The mouth of a four-port SFP cage passes through a window in a steel front wall. This part earths the cage's roof to the window's upper edge and closes the gap to radio waves.
- Nominal gap 0.6 mm; the cage can rise by 0.2 mm in the window.
- The wall is 1 mm thick, its middle 3.0 mm behind the cage's mouth. The window is 50.9 mm wide at this gap.
- The roof is 0.25 mm phosphor bronze. Heads of the cage's partitions stand on it, 0.6 mm wide and 0.125 mm high, at the middle and 14.25 mm either side: one row from 0.6 to 2.6 mm behind the mouth, the next from 10.6 mm.
- The cage is pushed through the window from behind at assembly.
- Contact is needed at many points along the width.
- 60,000 a year.

A row of fourteen separate fingers gives contact every 3.56 mm. That pitch is a quarter of the partitions' 14.25 mm, so a 0.8 mm slit falls over each partition and clears its 0.6 mm head.

The strip is phosphor bronze, 0.08 mm thick, formed in a progressive die. A flat band, 1.3 mm wide, is laser-welded to the roof from 9.2 to 10.5 mm behind the mouth, just ahead of the second row of heads. Roof and strip are then nickel-plated together.

From the band each finger rises over 6.2 mm to a rounded crest under the middle of the wall, then falls toward the mouth. The slope lets the cage slide in from behind. The crests are formed 0.45 mm higher than they sit. Fitted, the noses slide on the roof and support the fingers from both ends; I estimate 0.6 N each. If the cage rises, they are pressed 0.65 mm at most.

CAD program (FreeCAD, mm):

```python
"""Long finger spring, drawn as fitted.

Formed free, the middle of its foil is at z = 1.05 at the crest's corner and at z = 0.36 at the nose's end.
z = 0 is the top of the cage's roof. y = 0 is the band's rear edge, 10.5 behind the cage's mouth; +y runs toward the mouth.
"""

import math

import FreeCAD as App
import Part
from FreeCAD import Vector

PITCH = 14.25
FOIL_T, FOIL_R, TOP_FINGERS = 0.08, 0.3, 14
FINGER_PITCH, FINGER_SLIT, FINGER_BAND, FINGER_L, FINGER_NOSE = PITCH / 4, 0.8, 1.3, 6.2, 2.6
CAGE_GAP = 0.6


def bent(points, t, radii):
    """Section of a sheet whose middle runs through the points; one inside radius a corner."""
    points = [Vector(0, y, z) for y, z in points]
    runs = [(b - a).normalize() for a, b in zip(points, points[1:])]
    normals = [Vector(0, -d.z, d.y) for d in runs]
    skins = {side: [points[0] + normals[0] * (side * t / 2)] for side in (-1, 1)}
    for i, r in enumerate(radii):
        a, b = normals[i], normals[i + 1]
        turn = 1 if a.cross(b).x > 0 else -1
        middle = r + t / 2
        reach = middle * math.tan(a.getAngle(b) / 2)
        centre = points[i + 1] - runs[i] * reach + a * (turn * middle)
        for side, skin in skins.items():
            radius = middle - turn * side * t / 2
            skin.extend(centre - n * (turn * radius) for n in (a, (a + b).normalize(), b))
    for side, skin in skins.items():
        skin.append(points[-1] + normals[-1] * (side * t / 2))

    lower = skins[-1]
    upper = skins[1][::-1]
    edges = []
    last = upper[-1]
    for skin in (lower, upper):
        edges.append(Part.LineSegment(last, skin[0]).toShape())
        for i in range(1, len(skin) - 1, 3):
            edges.append(Part.LineSegment(skin[i - 1], skin[i]).toShape())
            edges.append(Part.Arc(skin[i], skin[i + 1], skin[i + 2]).toShape())
        edges.append(Part.LineSegment(skin[-2], skin[-1]).toShape())
        last = skin[-1]
    return Part.Face(Part.Wire(edges))


def strip(points, t, radii, width):
    """A bent section in (y, z), drawn out evenly along x."""
    section = bent(points, t, radii).translated(Vector(-width / 2, 0, 0))
    return section.extrude(Vector(width, 0, 0))


count = TOP_FINGERS

z, crest = FOIL_T / 2, FINGER_BAND + FINGER_L
spring = strip(
    [(0, z), (FINGER_BAND, z), (crest, CAGE_GAP), (crest + FINGER_NOSE, z)],
    FOIL_T,
    (FOIL_R, 2),
    count * FINGER_PITCH - FINGER_SLIT,
)
slits = [
    Part.makeBox(
        FINGER_SLIT,
        crest + FINGER_NOSE,
        2,
        Vector((i - count / 2) * FINGER_PITCH - FINGER_SLIT / 2, FINGER_BAND - 0.3, -1),
    )
    for i in range(1, count)
]

result = spring.cut(slits)
Part.show(result)
```
